A servo motor's power leads leave its housing through a window on top. This box covers the window and carries the power receptacle. x runs to the rear from the box's front face, y across; z = 0 is the top of the fitted gasket, 1.2 mm above the housing.
1. Housing: four M4 threads at x = 21.5 and 50, y = ±16. The window spans x = 24 to 51 and y = ±11.5; an earth screw stands at x = 17, up to z = 3.5.
2. The gasket is 1.5 mm thick and must end at 1.2.
3. Receptacle: faces forward, centre at z = 20, flange 38 square, four M3 at 29.4 square, barrel 28.6 across and 7 long.
4. An earth lug is screwed on from below with M4 at (37, 13), face at z = 18, on bare metal.
5. Leads arch up to z = 36.7.
6. Stay below z = 54 and ahead of x = 75.
7. IP65, shocks of 50 g, 12,000 a year.

The leads set the height: they need 36.7 mm, so the roof's inside is at 37.5 and its top at 40. Die cast A380 gives 2.5 mm walls, 2.1 mm around the scallops, and a single slide forms the receptacle's hole, 30 mm at its narrow end.

The front wall is 8 mm thick, because the receptacle's M3 threads must be blind: 5 mm of thread and the drill's run-out leave about 1 mm of metal. Behind x = 31 the leads no longer need the height, so the back slopes at 45°.

Four pads, 1.2 mm high, stand on the housing around the screws. They stop the gasket at 20 % squeeze however hard the screws are pulled. Scallops open the way to the screw heads from above, on a foot 4 mm thick.

The earth boss hangs from the roof along the side wall. Its thread is blind, and its face is machined bare.

CAD program (CadQuery, mm):

```python
"""Terminal box."""

import math
import cadquery as cq

STOCK = 0.5  # on cast faces that are machined
DRAFT, CORE_DRAFT = 1.5, 3  # degrees: on room, scallops and the screws' cored holes; on the receptacle's hole and the pads
PITCH = {3: 0.5, 4: 0.7, 6: 1.0}
CLEARANCE = {3: 3.4, 4: 4.5, 6: 6.6}
BOX_LONG = 54
BOX_WIDE = 41
BOX_HIGH = 40
BOX_RIDGE, BOX_SLOPE, BOX_BEVEL, BOX_BEVEL_FROM, BOX_BEVEL_FULL, BOX_EDGE = 31, 45, 6, 10, 19, 1.2
BOX_WALL, BOX_FRONT_WALL, BOX_FOOT, BOX_DRAFT, BOX_RADIUS = 2.5, 8, 4, 1, 2
BOX_PAD = 1.2
BOX_PAD_D = 7
BOX_SCREWS_X, BOX_SCREWS_Y, SCALLOP_D = (21.5, 50), 16, 8.5
BOX_SOCKET_Z = 20
BOX_BORE = 30  # at its narrow end
BOX_EARTH, BOX_EARTH_D, BOX_EARTH_THREAD = (37, 13, 18), 8, 8.5  # boss for the box's own earth screw, with a bare face
BOX_DENT = (8, 1.5, 16, 0.4)  # place, width, length, depth
SOCKET_HOLES = 29.4
SOCKET_THREAD = 5  # blind


def slope(angle):
    return math.tan(math.radians(angle))


SOCKET_SPOTS = [(i * SOCKET_HOLES / 2, j * SOCKET_HOLES / 2) for i, j in ((1, 1), (-1, 1), (-1, -1), (1, -1))]
BOX_SPOTS = [(x, s * BOX_SCREWS_Y) for x in BOX_SCREWS_X for s in (-1, 1)]


def drill_depth(d, thread):
    """Depth of the tap drill's full diameter under a blind thread."""
    return thread + 3 * PITCH[d]


def tapped_hole(d, thread):
    """A blind tapped hole, from z = 0 down."""
    core, deep = (d - PITCH[d]) / 2, drill_depth(d, thread)
    return (
        cq.Workplane("XZ")
        .polyline([(0, 0), (d / 2, 0), (d / 2, -thread), (core, -thread), (core, -deep), (0, -deep - core * slope(20))])
        .close()
        .revolve(360, (0, 0), (0, 1))
        .val()
    )


def cone(d, high, draft):
    """A boss or core pin, d across at z = 0, that narrows by its draft up to z = high."""
    return cq.Solid.makeCone(
        d / 2, d / 2 - abs(high) * slope(draft), abs(high), cq.Vector(0, 0, 0), cq.Vector(0, 0, math.copysign(1, high))
    )


def placed(shape, plane, spots):
    """Copies of a shape at spots on a plane."""
    return cq.Workplane(plane).pushPoints(spots).eachpoint(lambda loc: shape.moved(loc), True)


def beyond(point, normal, wall=0.0):
    """All that lies beyond a plane, or beyond a plane a wall further in."""
    return cq.Workplane(cq.Plane(point, normal=normal)).workplane(offset=-wall).rect(200, 200).extrude(200)


BOX_FACE = cq.Plane((0, 0, BOX_SOCKET_Z), (0, -1, 0), (-1, 0, 0))


def box_form(wall=0.0):
    """The outside of the box or, a wall further in, its room."""
    front = BOX_FRONT_WALL if wall else -STOCK - BOX_HIGH * slope(BOX_DRAFT)
    half = BOX_WIDE / 2 - BOX_HIGH * slope(BOX_DRAFT)
    back = cq.Vector(math.sin(math.radians(BOX_SLOPE)), 0, math.cos(math.radians(BOX_SLOPE)))

    outline = cq.Sketch().rect(BOX_LONG - wall - front, BOX_WIDE - 2 * wall).vertices().fillet(BOX_RADIUS)
    part = (
        cq.Workplane("XY", origin=((front + BOX_LONG - wall) / 2, 0, 0))
        .placeSketch(outline)
        .extrude(BOX_HIGH - wall, taper=DRAFT if wall else BOX_DRAFT)
        .cut(beyond((BOX_RIDGE, 0, BOX_HIGH), back, wall))
    )
    for s in (-1, 1):
        # bevels along the slope and along the top, which run out toward the front
        edge = (BOX_RIDGE, s * (half - BOX_BEVEL), BOX_HIGH)
        part = part.cut(beyond(edge, back + cq.Vector(0, s * 1.2, 0), wall))
        run_out = beyond(
            (BOX_BEVEL_FROM, s * half, BOX_HIGH), (BOX_BEVEL / (BOX_BEVEL_FULL - BOX_BEVEL_FROM), s, 1), wall
        )
        part = part.cut(beyond(edge, (0, s, 1), wall).intersect(run_out))
    if not wall:
        part = part.edges().filter(lambda edge: edge.BoundingBox().zmin > BOX_FOOT).fillet(BOX_EDGE)
    # scallops over the four screws; the rear ones open to the corners
    for x, y in BOX_SPOTS:
        way = math.copysign(1, y)
        size = SCALLOP_D + 2 * wall * 0.8
        reach = 20 if x > BOX_RIDGE else 0
        outline = cq.Sketch().rect(size + reach, size + 20).vertices().fillet(size / 2 - 0.1)
        scallop = (
            cq.Workplane("XY", origin=(x + reach / 2, y + way * 10, 0 if wall else BOX_FOOT))
            .placeSketch(outline)
            .extrude(BOX_HIGH + 2, taper=-DRAFT)
        )
        part = part.cut(scallop)
    return part


def box_socket_core():
    bore = cone(BOX_BORE + 2 * (BOX_FRONT_WALL + 2) * slope(CORE_DRAFT), -BOX_FRONT_WALL - 3, CORE_DRAFT)
    pin = cone(2.4, -SOCKET_THREAD - 2, DRAFT)
    return placed(bore, BOX_FACE, [(0, 0, 2)]).add(placed(pin, BOX_FACE, [(u, v, 2) for u, v in SOCKET_SPOTS]))


def box_room():
    """The inside of the box, with the earth boss that hangs from its roof along the side wall."""
    x, y, z = BOX_EARTH
    boss = (
        cq.Workplane("XY", origin=(x, y + BOX_WALL, z - STOCK))
        .slot2D(2 * BOX_WALL + BOX_EARTH_D - STOCK, BOX_EARTH_D - STOCK, 90)
        .extrude(BOX_HIGH - z, taper=-DRAFT)
    )
    pin = cone(3.1, BOX_EARTH_THREAD + 1, DRAFT).translate(cq.Vector(x, y, z - STOCK))
    return box_form(BOX_WALL).cut(boss).union(cq.Workplane(obj=pin))


def terminal_box_casting():
    dent = (
        cq.Workplane(cq.Plane((BOX_DENT[0], 0, BOX_HIGH), (1, 0, 0), (0, 0, -1)))
        .slot2D(BOX_DENT[2], BOX_DENT[1], 90)
        .extrude(BOX_DENT[3], taper=20)
    )
    return (
        box_form()
        .cut(box_room())
        .cut(box_socket_core())
        .union(placed(cone(BOX_PAD_D, -BOX_PAD - STOCK, CORE_DRAFT), "XY", BOX_SPOTS))
        .cut(dent)
    )


result = (
    terminal_box_casting()
    .cut(beyond((0, 0, -BOX_PAD), (0, 0, -1)))
    .cut(beyond((0, 0, BOX_SOCKET_Z), (-1, 0, 0)))
    .cut(cq.Workplane("XY").pushPoints(BOX_SPOTS).circle(CLEARANCE[4] / 2).extrude(BOX_FOOT + 1, both=True))
    .cut(placed(tapped_hole(3, SOCKET_THREAD), BOX_FACE, SOCKET_SPOTS))
    .cut(cq.Workplane("XY", origin=BOX_EARTH).circle(BOX_EARTH_D / 2).extrude(-2 * STOCK))
    .cut(placed(tapped_hole(4, BOX_EARTH_THREAD), cq.Plane(BOX_EARTH, (1, 0, 0), (0, 0, -1)), [(0, 0)]))
)
```
